In a vacuum gauge, an O-ring seals the rim of a ceramic cell against the floor of a steel pocket. Vacuum inside tries to draw the O-ring inwards, and this ring must carry it.

Measured from the pocket's floor:
- The O-ring lies on the floor. Its bore is 27 mm and its cord 2 mm.
- The cell's face is 1.5 mm above the floor. This part must carry none of the force on the cell.
- A round seat for this ring, 27.1 mm across, is sunk 0.8 mm into the floor.
- Below the seat, the gas chamber is 25 mm across and must stay open.
- The ring must stay in its seat when the gauge hangs upside down.

It meets process gas from vacuum to 6 bar absolute, and alcohol. 2,000 are needed a year.

The O-ring presses on the outside of this ring, so that face must be round, smooth and free of marks across it. Turning gives that. The ring is parted from stainless 304 tube, then tumbled and passivated, since it lives in the process gas.

The outside is 27 mm, the O-ring's own bore, with 0.1 mm of play in the seat. The bore is 25 mm, level with the chamber wall, so there is no ledge between them.

From seat to cell there is 0.8 + 1.5 = 2.3 mm. A thickness of 2 mm backs the O-ring over 1.2 mm of its height and leaves 0.3 mm to the ceramic. Upside down, the ring can drop only that 0.3 mm and is still 0.5 mm deep in its seat. A 0.2 mm chamfer on the lower edge clears the corner of the seat.

The part in FreeCAD (millimetres):

```python
"""Support ring. Z = 0 is its underside, on the floor of its seat, 0.8 mm below the pocket's floor."""

import FreeCAD as App
import Part
from FreeCAD import Vector

EDGE = 0.2  # broken edges
RING_BORE_D = 25
GLAND_D = 27
SUPPORT_T = 2

# a piece of its own, so that the O-ring's seat can be turned
ring = Part.makeCylinder(GLAND_D / 2, SUPPORT_T)
bottom = [e for e in ring.Edges if e.CenterOfMass.z < SUPPORT_T / 4]
ring = ring.makeChamfer(EDGE, bottom)  # clears the corner of its seat
ring = ring.cut(Part.makeCylinder(RING_BORE_D / 2, SUPPORT_T + 2, Vector(0, 0, -1)))

result = ring
Part.show(result)
```
